- A small drone holds its height with an air-pressure sensor on its circuit board. Propeller wash and light disturb the reading, so the sensor needs a cover that still passes slow pressure changes.
- Datum: the board's top face. The cover above ends in a flat ring 3.0 mm up, 4.4 mm outside and 2.4 mm inside diameter, centred over the sensor.
- The piece goes in with the cover, which comes down straight and is lifted off again for repairs.
- Nothing may block the sensor's port.
- Only light pressure on the board.
- Yearly need: 200,000.

Open-cell foam passes static pressure through its pores while it slows draughts and shades the sensor. Closed cells would seal the port.

The pad is 4 mm thick in a 3.0 mm space, so it is squeezed by at least 1 mm and stays in touch despite moulding scatter. At 5 x 5 mm it covers the whole 4.4 mm ring, with 0.3 mm to spare on each side for placing.

Adhesive goes on the top face only. The pad then stays with the cover when that is lifted, and the bare underside rests on the sensor with no glue near the port. The upright corners are rounded at 1 mm. It is die cut from sheet with the adhesive already on.

CAD program (CadQuery, mm):

```python
"""Barometer foam. Its top sticks to the canopy, which presses its bare underside onto the sensor: open cells pass the air's pressure and keep out draught and light."""

import cadquery as cq

PAD_CORNER = 1
FOAM = (5, 5, 4)

foam = (
    cq.Workplane("XY")
    .box(*FOAM, centered=(True, True, False))
    .edges("|Z")
    .fillet(PAD_CORNER)
)

result = foam
```
